- Drives a robot carriage along a fixed rack.
- Datum: the reducer's mounting face, shaft pointing down.
- Shaft: 14 mm, from a shoulder 5 mm below the face to its end at 35 mm, with a 5 mm wide key.
- Rack: module 2, 20 degrees, from 30 to 49 mm below the face; the beam's top lies at 49 mm. Its pitch line is 24 mm from the shaft's axis, adjustable.
- Openings passed on removal: 84 mm in the carriage. A 50 mm bore surrounds the top 6 mm.
- Torque: 6 N m steady, 18 N m peak, both ways, at up to 600 rpm.
- Yearly quantity: 300.

A 24 mm pitch radius at module 2 means 24 teeth. The tip circle is 52 mm, which passes the carriage's opening.

The shaft ends only 5 mm into the rack's height. So a hub, 32 mm across and 25 mm long, grips the shaft above, and the 16 mm toothed part hangs from it. That face meshes flush with the rack's top and stays 3 mm off the beam. In all, 30 mm of bore sits on the shaft.

Peak torque gives 750 N at the teeth, or about 750 / (16 x 2 x 0.34) = 69 MPa at the root. Plain C45 carries it.

The hub is smaller than the 43 mm root circle, so the hob runs out freely over it. Blank turning and keyway broaching come first. An M5 set screw presses on the key and stops the pinion from sliding down. Each tooth is 0.15 mm thin, for backlash.

The model, in CadQuery:

```python
"""Pinion. Origin on the shaft's axis at the lower end of the teeth, 46 mm below the reducer's face; z points up, toward the reducer."""

import math
import cadquery as cq

MODULE = 2
PINION_TEETH = 24
BACKLASH = 0.15
PINION_R, TOOTH = MODULE * PINION_TEETH / 2, MODULE * math.pi
SHAFT_D = 14
PINION_FACE = 16
PINION_HUB = 25
HUB_D = 32
KEY_W, KEYWAY = 5, SHAFT_D / 2 + 2.3  # DIN 6885


base, root, tip = PINION_R * math.cos(math.radians(20)), PINION_R - 1.25 * MODULE, PINION_R + MODULE

def involute(r):
    return math.tan(math.acos(min(base / r, 1))) - math.acos(min(base / r, 1))

def flank(r, tooth, side):
    angle = 2 * math.pi * tooth / PINION_TEETH + side * ((TOOTH / 2 - BACKLASH) / 2 / PINION_R + involute(PINION_R) - involute(r))
    return r * math.cos(angle), r * math.sin(angle)

profile = cq.Workplane("XY").moveTo(*flank(root, 0, -1))
for k in range(PINION_TEETH):
    if k > 0:
        profile = profile.lineTo(*flank(root, k, -1))
    profile = (
        profile
        .lineTo(*flank(base, k, -1))
        .threePointArc(flank(PINION_R, k, -1), flank(tip, k, -1))
        .lineTo(*flank(tip, k, 1))
        .threePointArc(flank(PINION_R, k, 1), flank(base, k, 1))
        .lineTo(*flank(root, k, 1))
    )

top = PINION_FACE + PINION_HUB
pinion = (
    profile.close().extrude(PINION_FACE)
    .union(cq.Workplane("XY", origin=(0, 0, PINION_FACE)).circle(HUB_D / 2).extrude(PINION_HUB))
    .cut(cq.Workplane("XY").circle(SHAFT_D / 2).extrude(top))
    .faces(">Z").edges().chamfer(0.5)
)

keyway = cq.Workplane("XY").box(KEYWAY, KEY_W, top, centered=(False, True, False))

# set screw over the key
screw_plane = cq.Plane(origin=(HUB_D / 2, 0, PINION_FACE + PINION_HUB / 2), xDir=(0, 0, -1), normal=(-1, 0, 0))
set_screw = cq.Workplane(screw_plane).circle(KEY_W / 2).extrude(9)

result = pinion.cut(keyway).cut(set_screw)
```
